One part forms both the pump cylinder and the tip cone of our 5 mL pipette. It comes off by hand and is steamed at 121 °C for 20 minutes. 10,000 a year.

Heights are from the cone's lower end.
- Tip: grips 11 mm of a cone 12.2 mm across at the end, widening 0.07 mm per mm. It pushes up, and later pulls down, with 30 N.
- Filter: porous plug 6.73 x 11.5 mm, pressed in from below. All air must pass it, and users must be able to pull it out.
- Piston: 17.6 mm across, for an 18 mm bore. Its seal, 18.6 mm across on the piston before it enters the bore, sweeps heights 23.6 to 53 mm. Its face comes down to 21.7 mm, with a 0.7 x 1 mm chamfer.
- Guide tube: M21 x 1 socket, 5 mm deep, its floor at 61.5 mm.
- Ejector collar around it: bore 13.6 mm at 13 mm, 21.3 mm at 20.7 mm, 22.6 mm at 51 mm. It only moves down from there.

Two surfaces decide how well this part works: the bore under the seal and the cone under the tip. It is moulded in PVDF, which bears the steam. The bore is then turned, because the core that moulds it needs draft: 0.6° over the 29.4 mm that the seal sweeps makes 0.6 mm across, as much as the seal is squeezed.

The 18 mm bore runs from 22 to 60 mm, past both ends of the seal's sweep. Its mouth opens to 18.8 mm over 1.5 mm, wide enough to gather the 18.6 mm seal. Below, the floor narrows in a cone that follows the piston's chamfer, which keeps dead air small.

The tip cone continues to 15.2 mm, and a 30° lead-in over its first 1.2 mm guides the tip on. That leaves 9.8 of the 11 mm to grip.

The filter sits 8 mm deep against a step, with 3.5 mm left out to hold. Only a band 1.2 mm long grips it all round, 0.1 mm under its diameter. That seals it, while the rest of the seat is loose so that it can be pulled.

The wall is thinnest at the mouth, 0.5 mm under the thread: 30 N / 30 mm² = 1 MPa.

The part in CadQuery (millimetres):

```python
"""Cylinder. stock: what the moulding leaves in the bore."""

from math import radians, tan
import cadquery as cq

DRAFT = 0.6
CONE_D, CONE_TAPER, CONE_LEAD_IN = 12.2, 0.07, 1.2
FILTER_D = 6.73
FILTER_SEAT = 8
FILTER_PRESS, FILTER_BAND = 0.1, 1.2  # the band that grips and seals it all round
BORE, BORE_FOOT, CYLINDER_L = 18, 22, 61.5  # 19.65 of stroke is 5000 microlitres
CYLINDER_THREAD = 21


def lean(length):
    return length * tan(radians(DRAFT))


def revolved(*profile):
    """Turns the profile of (radius, z) about z."""
    return cq.Workplane("XZ").polyline(profile).close().revolve(360, (0, 0, 0), (0, 1, 0))


def cone_r(z):
    return (CONE_D + CONE_TAPER * z) / 2


stock = 0

r, seat, grip, band = BORE / 2, FILTER_D / 2 + 0.07, (FILTER_D - FILTER_PRESS) / 2, FILTER_SEAT - FILTER_BAND
cylinder = revolved(
    (cone_r(0) - CONE_LEAD_IN * tan(radians(30)), 0), (cone_r(CONE_LEAD_IN), CONE_LEAD_IN), (cone_r(15.2), 15.2), (10.15, 21),
    (CYLINDER_THREAD / 2, 55.5), (CYLINDER_THREAD / 2, CYLINDER_L), (r + 0.4, CYLINDER_L), (r - stock / 5, CYLINDER_L - 1.5),
    (r - stock, BORE_FOOT - stock * 1.45), (4.4, 15.3), (4.25, 9.4), (2.2, 9.4), (2.25, FILTER_SEAT), (grip, FILTER_SEAT), (grip, band),
    (seat, band - 0.8), (seat + lean(band), 0.4), (seat + 0.4, 0),
)

result = cylinder
```
